A built-in fireplace has a painted frame 933 mm wide whose front stands 37 mm before the wall face. Design the member that closes the frame along the floor. At each end it meets an upright along a line from the outer bottom corner to a point 50.5 mm in and 40 mm up. The uprights continue inward with a bevel, 16 mm wide and angled back 30°, and end at inner faces 400 mm from the centre. Room air enters directly above through a louvre, whose lowest blade comes down to 60 mm above the floor. The member bears no load except a knock from a broom or shoe, and it stays near room temperature. Make 1,500 a year.

The visible shape follows from the uprights: a 40 mm face and a 16 mm bevel at 30°, so that the lines run round the corner. I make it from 1 mm DC01, laser-cut, folded and painted, with the mitres cut in the flat and tacked from behind.

A flat strip would have little stiffness against a knock. The lower edge therefore folds back 37 mm to the wall face and rests on the floor, and the upper edge folds back 22 mm behind the bevel. The result is an open channel that a brake can fold and paint can reach.

Its top lies at 56 mm, 4 mm below the lowest blade, so it takes nothing from the louvre. The upper fold stops 5.5 mm short of the wall face. Each mitre has 0.3 mm of clearance along the face for squaring the frame, widening to 2.3 mm at the top of the bevel. The upper fold is 799.4 mm long, which leaves 0.3 mm at each end too: at 800 mm it would fill the distance between the uprights' inner faces exactly, with nothing left for squaring.

CAD program (CadQuery, mm):

```python
"""Faceplate bottom, drawn on end: x is the height above the floor, y = 0 is the wall face with the front toward -y, and z runs along the member from its middle."""

from math import radians, tan
import cadquery as cq

SHEET = 1
PLATE = 5
FACE_W = 933
FACE_D = 37
STILE, RAIL, HEADER = 50.5, 40, 84
BEVEL, BEVEL_ANGLE = 16, 30
BEVEL_Y = BEVEL * tan(radians(BEVEL_ANGLE)) - FACE_D
REVEAL_Y, MITRE_GAP = -PLATE - 0.5, 0.3  # the reveal, or upper fold, ends 5.5 before the wall face

length = FACE_W
face = RAIL
mitre = STILE
setback = BEVEL + MITRE_GAP  # the upper fold clears the uprights' inner faces

corner = length / 2 - MITRE_GAP - 2 * SHEET * mitre / face  # the lower fold is cut square
inner = length / 2 - mitre
cut = [(-SHEET, corner), (2 * SHEET, corner), (face, inner - MITRE_GAP), (face + BEVEL - 2 * SHEET, inner - setback), (2 * HEADER, inner - setback)]

# folded sheet, with inside radii of one thickness
part = (
    cq.Workplane("XY", origin=(0, 0, -length / 2))
    .polyline([(0, 0), (0, -FACE_D), (face, -FACE_D), (face + BEVEL, BEVEL_Y), (face + BEVEL, 0)])
    .close()
    .extrude(length)
    .edges("|Z")
    .edges("not >Y")
    .fillet(2 * SHEET)
    .faces("|Z or >Y")
    .shell(-SHEET)
)

# the reveal stops short of the back
above_reveal = (
    cq.Workplane("XY")
    .box(2 * BEVEL, FACE_D, 2 * length, centered=(False, False, True))
    .translate((face, REVEAL_Y, 0))
)
part = part.cut(above_reveal)

# mitred ends
outline = (
    cq.Workplane("XZ", origin=(0, FACE_D, 0))
    .polyline([(x, -z) for x, z in cut] + cut[::-1])
    .close()
    .extrude(3 * FACE_D)
)
result = part.intersect(outline)
```
